- Holds the drive of a robot arm's bend joint and joins it to the arm.
- Datum: joint axis (z), crossed by the arm's centreline at z = 0; the arm lies toward −x.
- Drive: 105 mm across, inserted from below. Its mounting face is at z = 9, with six 4.5 mm holes on a 97.5 circle and screws reaching 14 mm past it. Above that its parts need 88 mm across, but from z = 25 up only 68 where the cover's screws stand; its board's top is at z = 44.6.
- Arm tube: face at x = −102, 104 across, four screw holes at y ±20, z ±35, two 5 mm pegs at y ±45.
- The moving half turns below, and its neck passes 58 mm from the axis. It swings from −80° to +140°, and one of the two necks is cranked by 30°, so that the necks themselves swing 110° either way from straight. Each half has a tail toward its own neck, and needs room for the other's at both ends of the swing: the moving half's reaches 70 mm from the axis, below z = −14.6, and its neck is hollowed above z = 2 for one of 76 mm on this part.
- A removable cover closes the top: three screws 40.5 from the axis, at 0° and ±120° from +x, bearing at z = 45.
- Load: 38 Nm about the axis at peak, 25 Nm across it. A 4.8 mm cable bundle leaves through the arm.
- 40 a year, outdoors.

A barrel for the drive and a neck for the arm meet at right angles, with a cable passing between them. Forty a year justify no mould, and the inside is out of a cutter's reach, so it is sintered in PA12.

The drive slides into a 105.5 mm bore and stops against an inner ring with an 88 mm opening. Six pilot holes, 15 deep, take its screws: 38 Nm on a 48.75 mm radius is 130 N each. Away from its own neck, the barrel stays within 56.5 mm of the axis, inside the moving neck's 58.

Bending across the axis is what a plastic housing bears worst. So the cover's seam isn't level: it rises 11.5° toward the neck, which keeps its full depth where it leaves the barrel, but for a slot 22 mm wide in its top that gives the cable's plug room.

The neck has a 4 mm wall and an 8 mm end plate with wells for the four screws. Its underside is cut away for the other half's swing, with a rounded root; the walls there are 3 to 3.5 mm. A rib across the neck stiffens it and carries a bridge for tying the cable.

CAD program (FreeCAD, mm):

```python
"""Joint housing. Motor side of a bend joint. The drive comes in from below, against the inner ring."""

import math
import FreeCAD as App
import Part
from FreeCAD import Vector

CRANK = 30
RANGES = ((-179, 179), (-80, 140), (-80, 140), (-179, 179), (-95, 95), (-179, 179))
PRINT_PLAY = 0.5
PEG_D = 5


class LARGE:
    d = 105
    bolt_r, bolts, bolt_turn = 48.75, 6, 30
    pilot = 3.1
    seat = 29


class ELBOW:
    drive = LARGE
    neck, r, wall, face = 102, 52, 4, -20
    sweep, split, bulkhead, mouth = 58, 28, 8, 30
    screws, hole, well = (40, 70), 4.3, 8.4
    ring_bore = 88
    ties = ((-78, 6), (-28, -27))
    neck_rows = ((-102, 52, 52), (-90, 52, 52), (-76, 49.5, 51.5), (-62, 42, 50.5), (-48, 32, 49), (-38, 24, 46))
    barrel = ((2, 56.5, 58), (15, 55, 69), (28, 53, 76))
    cover = ((28, 53, 76), (38, 52, 76), (46, 50.5, 75), (52, 47, 71), (56, 39, 62), (58.5, 25, 43), (59.5, 8, 16))
    dish = ((-27, 55, 70), (-21, 56, 65), (-14.6, 56, 58))
    cap = ((27, 55, 70), (36, 52, 69), (44, 45, 64), (50, 32, 50), (52.5, 10, 18))
    cover_r, cover_screws, cover_turn, cover_seat = 40.5, 3, 0, 45
    lid = (3.9, 2.8, 8, 11)


COVER_TILT = 11.5
COLLAR_WALL = 6
NECK_FILLET = 3
PLUG_ROOM = (62, 22)
TIE_BRIDGE = 3.4

ALONG_X, ALONG_Z = Vector(1, 0, 0), Vector(0, 0, 1)  # points of (y, z) and (x, y)


def polar(r, degrees):
    return r * math.cos(math.radians(degrees)), r * math.sin(math.radians(degrees))


def circle_of(r, count, first=0):
    return [polar(r, first + 360 * k / count) for k in range(count)]


def corners(width, height):
    return [(sx * width / 2, sy * height / 2) for sx, sy in ((1, 1), (-1, 1), (-1, -1), (1, -1))]


def posts(points, d, start, end, axis=ALONG_Z):
    """Cylinders between two coordinates along the axis."""
    places = [Vector(start, a, b) if axis is ALONG_X else Vector(a, b, start) for a, b in points]
    return [Part.makeCylinder(d / 2, end - start, p, axis) for p in places]


def bore(d, start, end, axis=ALONG_Z):
    return posts([(0, 0)], d, start, end, axis)[0]


def block(xs, ys, zs):
    return Part.makeBox(xs[1] - xs[0], ys[1] - ys[0], zs[1] - zs[0], Vector(xs[0], ys[0], zs[0]))


def turned(points):
    """Revolves an outline of (radius, height) about the z axis."""
    outline = [Vector(r, 0, z) for r, z in points]
    return Part.Face(Part.makePolygon(outline + outline[:1])).revolve(Vector(0, 0, 0), Vector(0, 0, 1), 360)


def spline(points, first_way, last_way):
    """A cubic through 13 points at parameters 0 to 12, with the given derivatives at its ends."""
    poles = [points[0], points[0] + first_way / 3, *points[1:-1], points[-1] - last_way / 3, points[-1]]
    for _ in range(40):
        for k in range(1, 12):
            before, after = (3 if k == 1 else 2), (3 if k == 11 else 2)
            poles[k + 1] = (points[k] * 12 - poles[k] * before - poles[k + 2] * after) / (12 - before - after)
    curve = Part.BSplineCurve()
    curve.buildFromPolesMultsKnots(poles, [4] + [1] * 11 + [4], [float(k) for k in range(13)], False, 3)
    return curve.toShape()


def section(x, y0, y1, z0, z1):
    """The outline across X at x, widest at z = 0: half an ellipse above and half below."""
    y, half, edges = (y0 + y1) / 2, (y1 - y0) / 2, []
    for high in (z1, z0):
        turns = [k * math.pi / 400 for k in range(401)]
        fine = [Vector(x, y + half * math.cos(t), high * math.sin(t)) for t in turns]
        run = [0]
        for a, b in zip(fine, fine[1:]):
            run.append(run[-1] + (b - a).Length)
        points, i = [fine[0]], 0
        for k in range(1, 12):
            s = run[-1] * k / 12
            while run[i + 1] <= s:
                i += 1
            points.append(fine[i] + (fine[i + 1] - fine[i]) * ((s - run[i]) / (run[i + 1] - run[i])))
        points.append(fine[-1])
        way = Vector(0, 0, math.copysign(run[-1] / 12, high))
        edges.append(spline(points, way, way * -1))
    return Part.Wire(edges)


def even(rows, count):
    """Rows at even steps, on curves that pass through the given ones and never overshoot them."""
    steps = [math.hypot(b[0] - a[0], max(abs(v - u) for u, v in zip(a[1:], b[1:]))) for a, b in zip(rows, rows[1:])]
    rates = [[(v - u) / h for u, v in zip(a, b)] for a, b, h in zip(rows, rows[1:], steps)]
    slopes = [rates[0], *([2 * p * q / (p + q) if p * q > 0 else 0 for p, q in zip(a, b)] for a, b in zip(rates, rates[1:])), rates[-1]]
    out = []
    for i in range(count):
        s, k = i * sum(steps) / (count - 1), 0
        while k < len(steps) - 1 and s > steps[k]:
            s, k = s - steps[k], k + 1
        t, h = s / steps[k], steps[k]
        out.append([(1 + 2 * t) * (1 - t) ** 2 * a + t * (1 - t) ** 2 * h * p + t * t * (3 - 2 * t) * b + t * t * (t - 1) * h * q
                    for a, b, p, q in zip(rows[k], rows[k + 1], slopes[k], slopes[k + 1])])
    return out


def body(rows, wall=0.0):
    """A smooth solid along X through rows (x, y0, y1, z0, z1); with wall, the room inside it."""
    near = [(rows[max(k - 1, 0)], rows[min(k + 1, len(rows) - 1)]) for k in range(len(rows))]
    rows = [(r[0], *(r[i] + wall * math.hypot(1, (b[i] - a[i]) / (b[0] - a[0])) * (1 if i % 2 else -1) for i in range(1, 5)))
            for r, (a, b) in zip(rows, near)]
    return Part.makeLoft([section(*r) for r in even(rows, 3 * len(rows) - 4)], True, False, False, 8)


def dome(rows):
    """A solid along z through egg-shaped rows (z, radius, tail toward -x)."""
    lying = body([(z, -r, r, -tail, r) for z, r, tail in rows])
    return lying.rotated(Vector(0, 0, 0), Vector(1, 0, 1), 180)


def egg(radius, tail, z):
    centre = Vector(0, 0, z)
    back = Part.ArcOfEllipse(Part.Ellipse(centre, tail, radius), math.pi / 2, 3 * math.pi / 2)
    front = Part.ArcOfCircle(Part.Circle(centre, Vector(0, 0, 1), radius), -math.pi / 2, math.pi / 2)
    return Part.Face(Part.Wire([back.toShape(), front.toShape()]))


def case_bolts(d):
    return circle_of(d.bolt_r, d.bolts, d.bolt_turn)


def neck(j, wall=0.0):
    return body([(x, -half, half, -high, high) for x, half, high in j.neck_rows], wall)


def neck_room(j):
    room = neck(j, j.wall)
    room = room.cut(block((-j.neck - 1, j.bulkhead - j.neck), (-2 * j.r, 2 * j.r), (-2 * j.r, 2 * j.r)))
    return room.cut(posts(corners(*j.screws), j.well + 3, -j.neck, 0, ALONG_X))


def tie_bridge(x, z):
    points = [Vector(x + u, -2, z + v) for u, v in
              ((-4, -1), (-2.4, -1), (-2.4, 1.8), (2.4, 1.8), (2.4, -1), (4, -1), (4, TIE_BRIDGE), (-4, TIE_BRIDGE))]
    return Part.Face(Part.makePolygon(points + points[:1])).extrude(Vector(0, 4, 0))


def tail_relief(j, row, start, end, wall=0):
    """Room for the other half's tail at both ends of the joint's range."""
    tail = egg(j.barrel[0][1] + wall, row[2] + 0.5 + wall, start).extrude(Vector(0, 0, end - start))
    turn = 179 - RANGES[1][1] + CRANK
    return [tail.rotated(Vector(0, 0, 0), Vector(0, 0, 1), side * turn) for side in (1, -1)]


def cover_screws(j):
    return circle_of(j.cover_r, j.cover_screws, j.cover_turn)


def sweep_room(j):
    """Where the yoke turns under the housing; the large joint's neck has a round root there."""
    top = j.barrel[0][0] + 0.5
    room = bore(2 * j.sweep, -j.r - 1, top)
    return room.makeFillet(NECK_FILLET, [e for e in room.Edges if abs(e.CenterOfMass.z - top) < 0.001])


j = ELBOW

d, skirt, case_r = j.drive, j.barrel[0][0], (j.drive.d + PRINT_PLAY) / 2
seat, lid_pilot = j.face + d.seat, j.lid[1]

room = neck_room(j)
room = room.cut(bore(2 * (j.sweep + j.wall - 0.5), -j.r - 1, skirt + j.wall))
room = room.cut(bore(d.d + 5, skirt, seat + 3))
room = room.cut(posts(case_bolts(d), 3 * d.pilot, seat, seat + 17))
for tail in tail_relief(j, j.cap[0], -j.r - 1, j.dish[-1][0] + 3, 3):
    room = room.cut(tail)

stub = neck(j).cut(sweep_room(j))
for tail in tail_relief(j, j.cap[0], -j.r - 1, j.dish[-1][0]):
    stub = stub.cut(tail)

housing = dome(j.barrel).fuse(dome(j.cover)).fuse(stub)
housing = housing.cut(room)
housing = housing.cut(turned([(0, skirt), (case_r + 0.5, skirt), (case_r, skirt + 0.5), (case_r, seat),
                              (j.ring_bore / 2, seat), (j.ring_bore / 2, j.split), (0, j.split)]))

# cover seam
above = block((-200, 100), (-100, 100), (0, 100)).rotated(Vector(0, 0, 0), Vector(0, 1, 0), COVER_TILT)
housing = housing.cut(above.translated(Vector(j.cover[0][1], 0, j.split + 0.5)))
housing = housing.cut(bore(2 * (j.cover[0][1] - COLLAR_WALL), j.split - 1, j.r + 5))
plug = block((-PLUG_ROOM[0], 0), (-PLUG_ROOM[1] / 2, PLUG_ROOM[1] / 2), (j.split + 1, j.r + 5))
housing = housing.cut(plug.makeFillet(6, [e for e in plug.Edges if e.BoundBox.ZLength > 1]))

# cover screw posts
x0, x1, z = j.cover_r, j.cover_r + 4, j.split - 3
slot = Part.Face(Part.Wire([
    Part.LineSegment(Vector(x0, -4.5, z), Vector(x1, -4.5, z)).toShape(),
    Part.Arc(Vector(x1, -4.5, z), Vector(x1 + 4.5, 0, z), Vector(x1, 4.5, z)).toShape(),
    Part.LineSegment(Vector(x1, 4.5, z), Vector(x0, 4.5, z)).toShape(),
    Part.Arc(Vector(x0, 4.5, z), Vector(x0 - 4.5, 0, z), Vector(x0, -4.5, z)).toShape(),
])).extrude(Vector(0, 0, 8))
for k in range(j.cover_screws):
    housing = housing.fuse(slot.rotated(Vector(0, 0, 0), Vector(0, 0, 1), j.cover_turn + 360 * k / j.cover_screws))
housing = housing.fuse(posts(cover_screws(j), 8.5, j.split, j.cover_seat))

housing = housing.cut(posts(cover_screws(j), lid_pilot, j.cover_seat - 12, j.cover_seat))
housing = housing.cut(posts(case_bolts(d), d.pilot, seat, seat + 15))
inner = j.bulkhead - j.neck
housing = housing.cut(posts(corners(*j.screws), j.well, inner, -j.mouth, ALONG_X))

# The neck's end: screw holes, two peg holes and the cable's mouth.
housing = housing.cut(bore(2 * j.mouth, -j.neck, inner, ALONG_X))
housing = housing.cut(block((-j.neck, inner), (-7, 7), (j.wall + 1.5 - j.r, 0)))
housing = housing.cut(posts(corners(*j.screws), j.hole, -j.neck, inner, ALONG_X))
housing = housing.cut(posts([(j.r - 7, 0), (7 - j.r, 0)], PEG_D + PRINT_PLAY, -j.neck, 3 - j.neck, ALONG_X))

x, z = j.ties[0]
housing = housing.fuse(block((x - 4, x + 4), (4.5 - j.r, j.r - 4.5), (z - 2.5, z)))  # cross rib
housing = housing.fuse(tie_bridge(x, z))

result = housing.removeSplitter()
Part.show(result)
```
